The four arms of a small quadcopter meet between two flat plates, 6 mm apart. This part lines up their inner ends.

- Datum: the frame's centre, x along the centre line, y across. Everything is mirrored in both lines.
- Each arm has a slot 5.7 mm wide, open toward the middle and running at 63° to x. The slot's middle line passes 5.5 mm from the centre, on the x side. It closes 22.4 mm out, measured along 63°.
- Between the slots the arms stop at y = ±4.1. Beyond x = ±9.4 they meet on the x line.
- Upright M3 screws may stand in the slots at (±10, ±10) and (±15.25, ±15.25).
- The plates must clamp the arms alone.
- Any arm must slide out along its slot while this part stays.
- 3,000 a year.

Four slots around one centre call for a flat cross with a finger in each slot, so I rout it from phenolic laminate.

The fingers are 5.6 mm wide, with 0.05 mm of play a side. That close fit is what lines up the arms, so the edges are finish-routed. The flanks are parallel at 63°, so an arm can draw straight off its finger.

The inner screws set the length. Along the slot their centres lie 13.45 mm out, so their near sides are at 11.95 mm. The fingers end at 11.6 mm and clear them by 0.35 mm.

The hub is 8 mm across, which leaves 0.1 mm to the arms on each side. The part is 5 mm thick in the 6 mm gap, so it floats by 1 mm and the plates never bear on it. A 0.4 mm chamfer on both faces leads it into the slots, either way up.

The part in CadQuery (millimetres):

```python
"""Key. Drops into the arms' forks and lines them up. It is thinner than the arms, so that the plates clamp the arms alone."""

import math
import cadquery as cq

KEY_T = 5
EDGE = 0.4  # chamfer round both faces, to lead the key into the slots
TIGHT = 0.8  # corner radius at the fingers' ends


def polar(length, angle):
    return length * math.cos(math.radians(angle)), length * math.sin(math.radians(angle))


def turned(points, angle):
    """Points turned about the origin."""
    c, s = polar(1, angle)
    return [(x * c - y * s, x * s + y * c) for x, y in points]


def both_sides(half):
    """A half outline on the +y side, followed by its mirror image."""
    return half + [(x, -y) for x, y in reversed(half) if y]


def both_ends(half):
    """The mirror image of an outline that runs toward +x, followed by the outline."""
    return [(-x, y) for x, y in reversed(half) if x] + half


FORK_ANGLE = 63  # from the centre line: an arm slides out this way
FINGER_SIDES = (-2.7, -8.3)  # across that way; the fork between them also clears both stack screws
KEY_HUB = 8
FINGER_END = 11.6


def on_flank(side, y):
    """Where a flank of a finger or fork crosses the given y."""
    c, s = polar(1, FORK_ANGLE)
    return (y * c - side) / s, y


def key_outline():
    inner, outer = FINGER_SIDES
    finger = [on_flank(inner, KEY_HUB / 2), *turned([(FINGER_END, inner), (FINGER_END, outer)], FORK_ANGLE), on_flank(outer, 0)]
    return both_sides(both_ends(finger))


FINGERTIPS = KEY_HUB / 2 + 1  # only the corners at the fingers' ends lie farther out in y

key = (
    cq.Workplane("XY")
    .polyline(key_outline())
    .close()
    .extrude(KEY_T)
    .edges("|Z")
    .filter(lambda e: abs(e.Center().y) > FINGERTIPS)
    .fillet(TIGHT)
    .edges("|Z")
    .filter(lambda e: abs(e.Center().y) < FINGERTIPS)
    .fillet(1.5)
    .faces("<Z or >Z")
    .edges()
    .chamfer(EDGE)
)

result = key
```
